The wrist of a robot hangs between two cheeks. One side is carried by a reducer, which fixes its axis; design the piece that holds the ball bearing of the other side in its cheek.

Heights are from the cheek's floor, outward positive. The cheek has a 63 mm bore that goes 8 mm deep, and eight M4 threads on a 71 mm circle, the first at 22.5°. Above the floor there is room 80 mm across; a belt runs past at 11 mm. The bearing is 25 x 37 x 7 and lies from −5 to 2. Its inner ring is fixed to the wrist, and a 25 mm stub passes on outward.

The bearing takes up to 1.3 kN across its axis. It must not be forced sideways or endwise, as the reducer already sets both. 300 a year.

Reducer and bearing would fight if both were fitted tightly, so this part takes its place from the bearing. Its spigot is 62.8 mm across, 0.1 mm free all round in the cheek. It is slid over the bearing and only then screwed down.

Friction then holds it. Eight M4 screws at 3.5 kN each give 8 × 3.5 × 0.15 = 4.2 kN, three times the load.

The 37.02 mm bore lets the outer ring slide. A lip at height 3, open to 33.5 mm, covers the ring but leaves it 1 mm, so heat and tolerances don't load it endwise. The spigot reaches to −7, so the whole width of the bearing is supported.

The flange is 79 mm across and 4 mm thick; with 4 mm screw heads it ends at 8, clear of the belt. All surfaces are round, so it is turned from 6061 and drilled. At 1,300 / (37 × 7) = 5 MPa, aluminium is ample.

The model, in CadQuery:

```python
"""Bearing cap."""

import cadquery as cq

LEAD = 0.6  # lead-in chamfer of seats and spigots
CLEAR = {3: 3.4, 4: 4.5, 5: 5.5, 6: 6.6, 8: 9, 10: 11, 14: 15.5, 16: 17.5}

# size 17, cup type: flange, pilot and case screws of a CSG-17-2UH
FLANGE = 79
PILOT = 63
CASE_CIRCLE = 71
CASE_SCREW = 4

SIDE_BEARING = (25, 37, 7)
CAP_R, CAP_BORE_R = PILOT / 2 - 0.1, SIDE_BEARING[1] / 2 + 0.01  # the cap finds its place on the bearing, whose outer ring floats in it
CAP_RIM = FLANGE / 2
BEARING_CAP = [
    (CAP_BORE_R + LEAD, -7),
    (CAP_R - LEAD, -7),
    (CAP_R, LEAD - 7),
    (CAP_R, 0),
    (CAP_RIM, 0),
    (CAP_RIM, 3.5),
    (CAP_RIM - 0.5, 4),
    (16.75, 4),
    (16.75, 3),
    (CAP_BORE_R, 3),
    (CAP_BORE_R, LEAD - 7),
]

result = (
    cq.Workplane("XZ")
    .polyline(BEARING_CAP)
    .close()
    .revolve(360, (0, 0), (0, 1))
    .faces(">Z")
    .workplane(origin=(0, 0, 0))
    .polarArray(CASE_CIRCLE / 2, 22.5, 360, 8)
    .hole(CLEAR[CASE_SCREW])
)
```
